- Carries two spray nozzles out to one side of a drone, and is pulled out by hand for transport.
- Datum: the aircraft's centre; distances run outward along the boom.
- Two split clamps, each 12 mm wide, at 135 and 203 mm. They take round stock of 16 mm.
- Nozzles at 555 and 1,168 mm, about 70 g each, in slit collars 21 mm wide. They must be adjustable along the boom and in angle. Liquid runs in a separate hose.
- Removed, the boom with its nozzles may not exceed 1,200 mm.
- Load: its own weight, doubled in a hard climb; a knock of 20 N at the outer nozzle.
- Pesticide and rinse water on the outside; the ends are closed with rubber plugs.
- 400 a year are needed.

Clamps and collars grip anywhere on a plain round tube, so the boom needs no holes: it is sawn to length and anodised.

It runs from 129 to 1,179 mm, a length of 1,050 mm. That fills both clamps and the outer collar, with little left over.

A 0.8 mm wall keeps it to about 113 g. The section modulus is 138 mm³. A knock of 20 N acts 959 mm beyond the outer clamp's face, which gives 19.2 N m and 139 MPa. 6061 would carry that, but would bend for good at about 40 N. 7075-T6 holds to about 70 N, and people do lean on booms.

The outer nozzle's weight, 0.7 N, bends the tip by 0.7 x 959³ / (3 x 71,000 x 1,106) = 2.6 mm. The tube's own weight adds 1.5 mm and the inner nozzle 0.5 mm. That makes 4.6 mm, and about 9 mm in a hard climb, which does not disturb the spray.

The part in CadQuery (millimetres):

```python
"""Boom. z runs outward from its inner end, which lies 129 mm from the aircraft's centre."""

import cadquery as cq

TUBE_WALL = 0.8
BOOM_D = 16
BOOM_FROM = 129
BOOM_TO = 1179

d = BOOM_D
length = BOOM_TO - BOOM_FROM
wall = TUBE_WALL

result = cq.Workplane("XY").circle(d / 2).circle(d / 2 - wall).extrude(length)
```
